Please design the pinion that turns a battery pack in a glider. It meshes with a hard-anodised aluminium gear of 80 teeth, module 1.5, 20° pressure angle, 10 mm wide, at 75 mm centres. The gearmotor gives 3 N m rated and 4 N m when the pack runs on its stop.

Measured along the axis from the pack's end face, the gear fills 0 to 10 mm, and the plate that carries the motor starts at 22. The motor's 8 mm shaft comes through that plate and ends at 1 mm; it has a flat, 0.5 mm deep, from its tip to 22. The heads of the motor's four M3 screws, 5.5 mm across on a 28 mm circle round the shaft, stand on the plate and reach from 22 down to 19. From 10 mm on, a cable drum of 56 mm radius surrounds the pack's axis. The pack turns at 6 degrees a second, back and forth, dry and without regular greasing. Two per glider, eight a year.

The centres fix the count: 2 × 75 / 1.5 − 80 = 20 teeth, a 4 to 1 reduction.

At 4 N m the teeth carry 4 / 0.015 = 267 N. The pinion starts 1 mm off the pack, so 9 mm of width meshes, and the root sees about 267 / (9 × 1.5 × 0.32) = 62 MPa. Stainless steel 303 takes that easily, cuts well and won't rust without grease. Eight a year are turned, reamed and hobbed from bar.

The toothed part is 10 mm wide. A hub 20 mm across and 10 long follows and ends 1 mm short of the motor's plate. At that diameter it passes the cable drum with 9 mm to spare, and the heads of the motor's screws with 14 − 2.75 − 10 = 1.25 mm, so it can't grow much. An M5 set screw in the hub bears on the shaft's flat, clear of the teeth. The teeth are cut 0.08 mm thin for backlash, so the mesh doesn't bind.

The model, in build123d:

```python
"""Drive pinion. z = 0 is its toothed end, 1 mm off the pack's end face; z runs toward the motor."""

from functools import cache
from math import acos, cos, pi, radians, sin, tan
from build123d import *

MODULE = 1.5
PINION_TEETH = 20
GEAR_T = 10
BACKLASH = 0.08
PINION_HUB_D = 20
PINION_HUB_L = 10
MOTOR_SHAFT_D = 8


def radial(r, z, angle):
    """A frame at radius r whose z points away from the piece's own z axis."""
    return Rot(0, 0, angle) * Pos(r, 0, z) * Rot(0, 90, 0)


class Sunk(BasePartObject):
    """A hole sunk along -z from each current location, in steps of (diameter, depth); clear starts it above a curved face."""

    def __init__(self, *steps, clear=0.0):
        bores = [Solid.make_cylinder(d / 2, depth + clear, Plane.XY.offset(-depth)) for d, depth in steps]
        super().__init__(bores[0].fuse(*bores[1:]) if bores[1:] else bores[0], mode=Mode.SUBTRACT)


def teeth(count):
    """The outline of an involute spur gear of 20 degrees, one tooth on +x."""
    pitch_r, angle = MODULE * count / 2, radians(20)
    base, root, tip = pitch_r * cos(angle), pitch_r - 1.25 * MODULE, pitch_r + MODULE

    def flank(r, side, tooth):
        roll = acos(min(base / r, 1))
        half = (pi * MODULE / 2 - BACKLASH) / (2 * pitch_r) + tan(angle) - angle - (tan(roll) - roll)
        turn = 2 * pi * tooth / count + side * half
        return r * cos(turn), r * sin(turn)

    radii, rim = (max(base, root), pitch_r, tip), []
    for k in range(count):
        for side in (-1, 1):
            rim.append(Edge.make_three_point_arc(*[flank(r, side, k) for r in radii]))
            if root < base:
                rim.append(Edge.make_line(flank(root, side, k), flank(base, side, k)))
        rim.append(Edge.make_three_point_arc(flank(tip, -1, k), flank(tip, 0, k), flank(tip, 1, k)))
        rim.append(Edge.make_three_point_arc(flank(root, 1, k), flank(root, 0, k + 0.5), flank(root, -1, k + 1)))
    with BuildSketch() as outline:
        add(Face(Wire(rim)))
    return outline.sketch


ON_BASE = (Align.CENTER, Align.CENTER, Align.MIN)
PINION_SET_Z = GEAR_T + PINION_HUB_L / 2


def pinion(bore, screw):
    with BuildPart() as wheel:
        extrude(teeth(PINION_TEETH), GEAR_T)
        Cylinder(PINION_HUB_D / 2, GEAR_T + PINION_HUB_L, align=ON_BASE)
        Hole(bore / 2)
        with Locations(radial(PINION_HUB_D / 2, PINION_SET_Z, 0)):
            Sunk((screw, PINION_HUB_D / 2))
    return wheel.part


@cache
def make_drive_pinion():
    return pinion(MOTOR_SHAFT_D, 5)


result = make_drive_pinion()
```
